- Catches litter that a 440 mm roller throws backward. Cleaners pull it out sideways, empty it and push it back, often without looking.
- Datum: top of the steel shelf it slides on, and the outer face of the side plate it passes through.
- The opening in that plate is 79 mm wide. It reaches from 0.3 mm below the shelf's top to 74.5 mm above it, and its lower rear corner is cut off by 13 mm at 45°.
- The far steel plate stands 452 mm inside the datum face. A 15 × 4 mm magnet between tray and plate holds the tray in.
- Litter arrives up a ramp at 60°. The ramp ends 18 mm above the shelf, 1 mm ahead of the opening's front edge.
- The shelf turns up in front with a 2 mm inner bend. The turned-up face stands 1 mm behind the opening's front edge, and ends 14.5 mm above the shelf's top. The ceiling is 84 mm above it, and 50 mm is free outside the plate.
- Load: at most 4 kg of dirt.
- 2,000 a year.

An open box with one low side suits moulding in ABS. It draws upward, with 2 mm walls leaning 1°.

The tray is 448 mm long without its grip, which leaves 4 mm at the far plate for the magnet. It is 78 mm wide and 74 mm high.

The front wall stops 22 mm above the base. The line of the ramp passes just over that edge, so litter flies in while the lip keeps it there.

A bevel along the lower rear edge matches the opening's cut corner, so the tray enters one way only. The inner end tapers by 4 mm on each side over 16 mm, and its base and rim slope too, so it finds the opening by feel.

Rounded lower edges of 3 mm clear the shelf's bend, and the front wall's lean keeps it 0.5 mm off the turned-up face. Outside, a 56 mm wide grip stands out 18 mm and is hollow from below for the fingertips.

The model, in FreeCAD:

```python
"""Debris tray. The shelf's top lies at z = 14, and the side plate's outer face at x = 228; +y is toward the roller."""

import math
import FreeCAD as App
import Part
from FreeCAD import Vector

FAR = 1000
DECK_HALF = 224
CHEEK_T = 4
TRAY_Y = (-16, 62)
TRAY_Z = (14, 88)
TRAY_WALL = 2
TRAY_LIP = 36
TRAY_KEY = 13
TRAY_LEAD = (16, 4)


def tan(degrees):
    return math.tan(math.radians(degrees))


def outline(points, z=0):
    """A wire at height z through the corners (u, v), or (u, v, radius)."""
    corners = [Vector(p[0], p[1], z) for p in points]
    rounds = []
    for i, corner in enumerate(corners):
        radius = points[i][2] if len(points[i]) > 2 else 0
        back = (corners[i - 1] - corner).normalize()
        ahead = (corners[(i + 1) % len(corners)] - corner).normalize()
        half = back.getAngle(ahead) / 2
        reach = radius / math.tan(half)
        middle = corner + (back + ahead).normalize() * (radius / math.sin(half) - radius)
        rounds.append((corner + back * reach, middle, corner + ahead * reach, radius))
    edges = []
    for (start, middle, end, radius), following in zip(rounds, rounds[1:] + rounds[:1]):
        if radius > 0:
            edges.append(Part.Arc(start, middle, end).toShape())
        edges.append(Part.LineSegment(end, following[0]).toShape())
    return Part.Wire(edges)


def prism(points, start, end):
    """A body with its outline in x and z, from y = start to y = end."""
    face = Part.Face(outline(points))
    face.rotate(Vector(0, 0, 0), Vector(1, 0, 0), 90)
    face.translate(Vector(0, start, 0))
    return face.extrude(Vector(0, end - start, 0))


def frustum(*levels):
    """A ruled body through the levels (height, corners)."""
    return Part.makeLoft([outline(points, height) for height, points in levels], True, True)


def oblong(half_u, half_v, radius, u=0, v=0):
    return [(u + a * half_u, v + b * half_v, radius) for a, b in ((1, -1), (1, 1), (-1, 1), (-1, -1))]


def below(point, normal):
    """A large block under the plane through the point."""
    block = Part.makeBox(2 * FAR, 2 * FAR, FAR, Vector(-FAR, -FAR, -FAR))
    block.Placement = App.Placement(point, App.Rotation(Vector(0, 0, 1), normal))
    return block


def tray_body(under, past=0):
    (y0, y1), (z0, z1), (lead, taper) = TRAY_Y, TRAY_Z, TRAY_LEAD
    nose, end, key = CHEEK_T - DECK_HALF, CHEEK_T + DECK_HALF, TRAY_KEY + 1.4 * under

    def plan(g):
        side = [(nose + g, taper + 0.8 * g, 5 - under), (nose + lead, g, 10 - under), (end - g, g, 6 - under)]
        return [(x, y0 + v, r) for x, v, r in side] + [(x, y1 - v, r) for x, v, r in side[::-1]]

    body = frustum(*[(z, plan(under + (z1 - z) * tan(1))) for z in (z0 + under, z1 + past)])
    body = body.cut(below(Vector(0, y0 + key, z0), Vector(0, 1, 1)))
    body = body.cut(below(Vector(nose + lead + 4, 0, z0 + under), Vector(taper, 0, lead)))
    # the edges around the floor and its two slopes
    edges = [e for e in body.Edges if e.BoundBox.ZMax < TRAY_LIP]
    return body.makeFillet(1.5 * TRAY_WALL - under, edges)


def tray_mouth():
    """The front wall is low, so that the roller throws debris in, and the rim falls toward the nose."""
    nose, top, (lead, taper) = CHEEK_T - DECK_HALF, TRAY_Z[1], TRAY_LEAD
    mouth = prism([(DECK_HALF - 16, TRAY_LIP, 6), (DECK_HALF - 12, 100),
                   (12 - DECK_HALF, 100), (16 - DECK_HALF, TRAY_LIP, 6)], TRAY_Y[1] - 8, FAR)
    return mouth.fuse(prism([(nose - lead, top - 2 * taper), (nose + 2 * lead, top + taper), (nose - lead, top + taper)], -100, 100))


top, end = TRAY_Z[1], DECK_HALF + CHEEK_T

# finger grip
grip = frustum(*[(z, oblong(11 - g, 28 - g, 3, end + 7, sum(TRAY_Y) / 2)) for z, g in ((top - 12, 0.3), (top, 0))])
hollow = frustum(*[(z, oblong(7.8 - g, 25.7 - g, 1.5, end + 7.9, sum(TRAY_Y) / 2)) for z, g in ((top - 13, 0), (top - TRAY_WALL, 0.3))])
hollow = hollow.makeFillet(TRAY_WALL / 2, [e for e in hollow.Edges if abs(e.CenterOfMass.z - (top - TRAY_WALL)) < 0.01])

tray = tray_body(0).fuse(grip).removeSplitter()
tray = tray.cut(hollow)
tray = tray.cut(tray_body(TRAY_WALL, 1))
tray = tray.cut(tray_mouth())

result = tray
Part.show(result)
```
